- Forces oil out of the high-pressure pump of a hand-worked jack. Heights count from the floor of its barrel.
- Barrel: 12 mm bore, mouth at 55 mm. The plunger lands on the floor at the end of each stroke.
- Drive: a sleeve 8.8 mm in diameter, across the axis between two cheeks 17 mm apart. Its centre moves from 66 to 92 mm, and the socket tilts about it from 16° down to 48° up.
- The handle inside the socket passes 10 mm from the sleeve's centre.
- Loads: oil at up to 27.4 MPa, with a side push of 0.38 kN at the top of the stroke. A user leaning on the handle presses the plunger on the floor with 9.2 kN.
- Needed: 1,200 a year.

The hardest moment is a user leaning on the bottomed handle. All 9.2 kN then passes the seal groove, whose 8.8 mm core has 61 mm², giving 151 MPa. At the top of the stroke the side push bends the shank, 37 mm above the barrel's mouth, with about 84 MPa. Quenched and tempered 42CrMo4 carries both and resists wear. The part is turned, cross-drilled, ground and chromed, and finishes at 11.94 mm.

The groove is 4 mm wide and starts 4 mm above the foot. It takes an O-ring of 2 mm cord and a back-up ring against extrusion.

A 9 mm cross hole would leave walls of only 1.5 mm in a 12 mm shank, so the head grows to 15.94 mm. Its cone starts 56 mm up, 1 mm clear of the barrel when the plunger is down. The head ends 8 mm above the hole's centre with a 2.5 mm chamfer. Without the chamfer its corner would reach 11.3 mm and strike the handle as the socket tilts.

The model, in FreeCAD:

```python
"""Power plunger."""

import FreeCAD as App
import Part
from FreeCAD import Vector

SQUEEZED = 0.8
POWER = (123, 18, 12)
PLUNGER_L, PLUNGER_PLAY, HEAD_D, HEAD_HALF, HEAD_CHAMFER = 66, 0.06, 16, 8, 2.5  # PLUNGER_L lies below the sleeve's centre
PUMP_CORD = 2
PUMP_GROOVE_Z = 4
PUMP_GROOVE_W = 4
SLEEVE_HOLE = 9


def make_ring(inner, outer, height):
    return Part.makeCylinder(outer / 2, height).cut(Part.makeCylinder(inner / 2, height))


def plunger_outline(pump):
    r, head, top = (pump[2] - PLUNGER_PLAY) / 2, (HEAD_D - PLUNGER_PLAY) / 2, PLUNGER_L + HEAD_HALF
    shoulder = [(r, PLUNGER_L - HEAD_HALF - 2), (head, PLUNGER_L - HEAD_HALF)] if r < head else []
    return [(r - 1, 0), (r, 1), *shoulder, (head, top - HEAD_CHAMFER), (head - HEAD_CHAMFER, top)]


def pump_groove_d(pump):
    return pump[2] - 2 * SQUEEZED * PUMP_CORD


pump = POWER

outline = [(0, 0), *plunger_outline(pump), (0, PLUNGER_L + HEAD_HALF), (0, 0)]
profile = Part.Face(Part.makePolygon([Vector(x, 0, z) for x, z in outline]))
plunger = profile.revolve(Vector(0, 0, 0), Vector(0, 0, 1), 360)
groove = make_ring(pump_groove_d(pump), HEAD_D, PUMP_GROOVE_W).translated(Vector(0, 0, PUMP_GROOVE_Z))
sleeve_hole = Part.makeCylinder(SLEEVE_HOLE / 2, 2 * HEAD_D, Vector(-HEAD_D, 0, PLUNGER_L), Vector(1, 0, 0))

result = plunger.cut(groove).cut(sleeve_hole)
Part.show(result)
```
